Design the clockwise five-inch propeller, seen from above, for a racing quadcopter; two go on each craft, or 20,000 a year. It fits a 5 mm threaded shaft and is clamped between a flat seat 8.5 mm across on the motor and a nut with an equal seat, whose hexagon is 11.2 mm over its corners; the nut's underside rises 0.4 mm from its seat to those corners. The shaft stands 13.5 mm above the motor's seat and the nut needs at least 5 mm of it. Each propeller should give 5 N at full throttle, from a motor that turns 25,500 rpm unloaded. It will strike grass and gates.

Thin twisted blades in this number mean injection moulding. PA6-GF30 is stiff enough to hold the pitch and tough enough for light strikes.

At 127 mm across, I use three blades, which put more area in the same disc than two. The pitch is about four inches: at 52 mm radius the blade drops 4.3 mm over 13.5 mm, so 2π x 52 x 4.3 / 13.5 = 104 mm. Thickness falls from 2.2 mm at the root to 1.2 mm at the tip, since bending is greatest at the root. The sections are cambered with a round nose, and the trailing edge keeps a 0.45 mm land so that the melt fills it.

The hub is 8 mm high, which leaves the nut 5.5 mm of shaft, and has a 5.1 mm bore. The gate is under the hub and is drilled away to a small pocket, so the hub seats flat.

Sharp corners at the hub are where glass-filled nylon cracks first in a strike. So both faces of each root flare into the hub with a radius of about 1 mm, roughly half the root's thickness, and the flare tapers off round the blade's edges. Over the blade it runs out below the hub's top, so that the nut still seats; beside the leading edge the blade itself reaches that height, which leaves no room for a radius on its upper face there.

The hub's side is straight, 9.2 mm across, from 2.4 to 7.4 mm above the motor's seat, since the mould parts along the blades' edges. The upper face of each trailing edge meets the hub 2.6 mm up; a hub that tapers down by 4° from its widest point 5 mm up would lock the upper mould half by (5 - 2.6) x tan 4° = 0.17 mm.

CAD program (build123d, mm):

```python
"""Propeller CW."""

import functools
import math
from build123d import *

DRAFT = 1
PROP_D, BLADES, HUB_D, HUB_H, HUB_WAIST, HUB_BORE = 127, 3, 9.2, 8, (2.4, 7.4), 5.1  # straight between the waist's two heights, so that both mould halves draw
GATE_X, GATE_POCKET_D, GATE_POCKET_H = 3, 1.6, 0.6  # the gate is drilled away under the hub, so that the hub seats flat on the motor
BLADE_ROWS = [(3, 2.6, 7.4, -2.4, 2.4, 2.2), (8, 4.4, 7.7, -4.8, 2.3, 2.2), (16, 5.8, 7.8, -7.3, 2.1, 2.0), (28, 7, 7.7, -8.8, 1.7, 1.8), (40, 7.3, 7.6, -8.5, 1.9, 1.5), (52, 6.8, 7.4, -6.7, 3.1, 1.4), (64, 5.4, 7.2, -4.5, 4.8, 1.2)]
BLADE_EDGE, BLADE_CAMBER = 0.45, 0.045  # the trailing edge keeps a land that the melt fills
AEROFOIL = [(0, 0), (0.03, 0.6), (0.1, 0.88), (0.3, 1), (0.65, 0.9), (0.9, 0.5), (1, 0)]  # fraction of the chord, fraction of the thickness
# Flare round a blade's root: angle, radius of its outer end, then heights from the top down: on the hub, at the outer end (two), on the hub
ROOT_ROWS = [(52, 4.52, 7.6, 7.5, 7.2, 5), (43, 4.95, 7.75, 7.6, 7.2, 4.5), (33, 5.5, 7.8, 7.75, 6.75, 4), (21, 5.9, 7.85, 7.65, 5.72, 3.2), (8, 6.1, 7.85, 6.98, 4.87, 2.6), (-5, 6.1, 7.8, 6.03, 3.98, 1.9),
             (-17, 5.95, 7, 4.95, 3.13, 1.2), (-27, 5.65, 6.3, 3.84, 2.5, 0.7), (-34, 5.3, 5.6, 2.8, 2.27, 0.6), (-42, 4.9, 4.9, 2.55, 2.25, 0.7), (-51, 4.52, 4.1, 2.5, 2.25, 1)]
ROOT_INNER_R = 4.4  # just inside the hub's side


def tan(degrees):
    return math.tan(math.radians(degrees))


def outline(points, mode=Mode.ADD):
    """A polygon in the open sketch, whichever way round its points go."""
    anticlockwise = sum(a[0] * b[1] - a[1] * b[0] for a, b in zip(points, points[1:] + points[:1])) > 0
    return Polygon(*(points if anticlockwise else points[::-1]), align=None, mode=mode)


def turned(points):
    """A half section (r, z) turned about z."""
    with BuildPart(mode=Mode.PRIVATE) as body:
        with BuildSketch(Plane.XZ):
            outline(points)
        revolve()
    return body.part


def camber_line(row, f):
    """(y, z) on a blade's middle surface, at the fraction f of its chord from the leading edge."""
    _, y0, z0, y1, z1, _ = row
    return y0 + f * (y1 - y0), z0 + f * (z1 - z0) + 4 * BLADE_CAMBER * (y0 - y1) * f * (1 - f)


def blade_section(row):
    """A cambered aerofoil with a round nose."""
    r, thick = row[0], row[5]
    faces = [[Vector(r, y, z + way * (f * BLADE_EDGE + k * (thick - 0.3 * BLADE_EDGE)) / 2) for f, k in AEROFOIL for y, z in [camber_line(row, f)]] for way in (1, -1)]
    steps = [math.sqrt(f) for f, _ in AEROFOIL]
    tail = lambda points: (points[-1] - points[-2]) * (2 / (1 - AEROFOIL[-2][0]))
    top, bottom = (Edge.make_spline(points, [Vector(0, 0, way * 1.3 * thick), tail(points)], parameters=steps, scale=False) for points, way in zip(faces, (1, -1)))
    return Wire([top, Edge.make_line(faces[0][-1], faces[1][-1]), bottom])


def root_section(row):
    """A root's flare in a plane through the hub's axis: hollow over the blade and under it, with its outer end inside the blade; past the blade's edges that end stands free and tapers off into the hub."""
    angle, reach, over, top, foot, under = row
    at = lambda r, z: Vector(r * math.cos(math.radians(angle)), r * math.sin(math.radians(angle)), z)
    bend = ROOT_INNER_R + 0.1 * (reach - ROOT_INNER_R)
    upper = Edge.make_bezier(at(ROOT_INNER_R, over), at(bend, top), at(reach, top))
    lower = Edge.make_bezier(at(reach, foot), at(bend, foot), at(ROOT_INNER_R, under))
    return Wire([upper, Edge.make_line(at(reach, top), at(reach, foot)), lower, Edge.make_line(at(ROOT_INNER_R, under), at(ROOT_INNER_R, over))])


@functools.cache
def make_propeller_ccw():
    with BuildPart() as blade:
        add(Solid.make_loft([blade_section(row) for row in BLADE_ROWS]))
        Cylinder(PROP_D / 2, 3 * HUB_H, mode=Mode.INTERSECT)
        add(Solid.make_loft([root_section(row) for row in ROOT_ROWS]))
    with BuildPart() as propeller:
        with BuildSketch(Plane.XZ):
            outline([(0, 0), (HUB_D / 2 - HUB_WAIST[0] * tan(4), 0), *[(HUB_D / 2, z) for z in HUB_WAIST], (HUB_D / 2 - (HUB_H - HUB_WAIST[1]) * tan(DRAFT), HUB_H), (0, HUB_H)])
        revolve()
        with PolarLocations(0, BLADES, 0):
            add(blade.part)
        Hole(HUB_BORE / 2)
        with Locations((GATE_X, 0)):
            r = GATE_POCKET_D / 2
            add(turned([(0, 0), (r, 0), (r, GATE_POCKET_H), (0, GATE_POCKET_H + r / tan(59))]), mode=Mode.SUBTRACT)
    return propeller.part


with BuildPart() as propeller:
    add(mirror(make_propeller_ccw(), Plane.XZ, mode=Mode.PRIVATE))

result = propeller.part
```
